The rear left corner of a robot's load cabinet needs an upright in a welded frame. It carries the door's hinges, two skins and the inner walls. Heights are from the deck it stands on.

- A roof cross-tube lies on its top at 635 mm; 20 mm square tubes are welded to its front face at foot and top
- Outer side: hinge screws M4 at 90, 134, 520 and 564, driven from inside the cabinet into tapped hinges; side skin screws M4 at 47, 357 and 609, driven from outside
- Front: wall and shelf screws M4 at 33, 153, 316 and 479
- Rear: back skin screws M4 at 63, 282 and 592, driven from the front, heads 12 mm across; the plastic skin may sit 1.7 mm off
- Somebody may lean on the open door with 100 N, 510 mm from hinges 430 mm apart
- 200 a year

The neighbours are 20 mm square tubes, so the post is one too: S235, 2 mm wall, sawn to 635 mm. It welds readily, and 2 mm holds a rivet nut.

Leaning on the door pulls each hinge with 100 × 510 / 430 = 119 N. Near the lower hinge, where it is greatest, that bends the post by about 8.5 N m. With the screw holes cut out, some 465 mm³ remains, so the stress is under 20 MPa.

Access decides the holes. Screws driven from outside, and those for walls and shelves, get countersunk 6 mm holes for flush M4 rivet nuts. Hinge screws pass a 9 mm hole in the inner wall and bear on the outer one through 4.5 mm. Back skin screws pass 13 mm in front and bear on the rear wall through 7.5 mm, which gives 1.75 mm of float each way. All are drilled after welding, in one jig, so distortion does not move them.

The model, in CadQuery:

```python
"""Left post. z counts from the floor, so its foot on the deck is at z = 303; its outer side faces -x, its front +y."""

import cadquery as cq

DECK_Z = 300
ROOF_Z = 961
SIDES = (-1, 1)  # left, right
CLEAR = {3: 3.4, 4: 4.5, 5: 5.5, 6: 6.6, 8: 9}  # ISO 273, medium
RIVET_HOLE = 6
RIVET_HEAD = 7
KEY_HOLE = 9
WIDE_KEY_HOLE = 13
DECK_T = 3
DECK_TOP = DECK_Z + DECK_T
TUBE = 20
TUBE_WALL = 2
TUBE_R = 3
HOOD_T = 3
HOOP_Z = ROOF_Z - HOOD_T - 1.5 * TUBE
REAR_POST_L = HOOP_Z + TUBE / 2 - DECK_TOP
SHELF_ZS = (470, 633, 796)
LEDGE_SCREW_DROP = 14
LINER_SCREW_Z = 336
SKIN_HOLE = 7.5
BOSS_ZS = (366, 585, 895)
SKIN_POST_ZS = (350, 660, 912)
HINGE_ZS = (415, 845)
HINGE_POST_PITCH = 44


def rounded_bar(width, r):
    return (
        cq.Workplane("XY", origin=(0, 0, DECK_TOP))
        .rect(width, width)
        .extrude(REAR_POST_L)
        .edges("|Z")
        .fillet(r)
    )


LEDGE_SCREW_ZS = [z - LEDGE_SCREW_DROP for z in SHELF_ZS]
WALL_SCREW_ZS = [LINER_SCREW_Z, *LEDGE_SCREW_ZS]
HINGE_POST_ZS = [z + side * HINGE_POST_PITCH / 2 for z in HINGE_ZS for side in SIDES]

# Faces of the tube, each looking outwards
outer_side = cq.Workplane("ZY", origin=(-TUBE / 2, 0, 0))
inner_side = cq.Workplane("YZ", origin=(TUBE / 2, 0, 0))
front = cq.Workplane("ZX", origin=(0, TUBE / 2, 0))

post = rounded_bar(TUBE, TUBE_R).cut(rounded_bar(TUBE - 2 * TUBE_WALL, TUBE_R - TUBE_WALL))

# Rivet nuts
post = (
    post.copyWorkplane(outer_side)
    .pushPoints([(z, 0) for z in SKIN_POST_ZS])
    .cskHole(RIVET_HOLE, RIVET_HEAD, 90, depth=2 * TUBE_WALL)
    .copyWorkplane(front)
    .pushPoints([(z, 0) for z in WALL_SCREW_ZS])
    .cskHole(RIVET_HOLE, RIVET_HEAD, 90, depth=2 * TUBE_WALL)
)

# Screws go in through the wide holes and bear on the far wall
post = (
    post.copyWorkplane(front)
    .pushPoints([(z, 0) for z in BOSS_ZS])
    .cboreHole(SKIN_HOLE, WIDE_KEY_HOLE, 2 * TUBE_WALL)
    .copyWorkplane(inner_side)
    .pushPoints([(0, z) for z in HINGE_POST_ZS])
    .cboreHole(CLEAR[4], KEY_HOLE, 2 * TUBE_WALL)
)

result = post
```
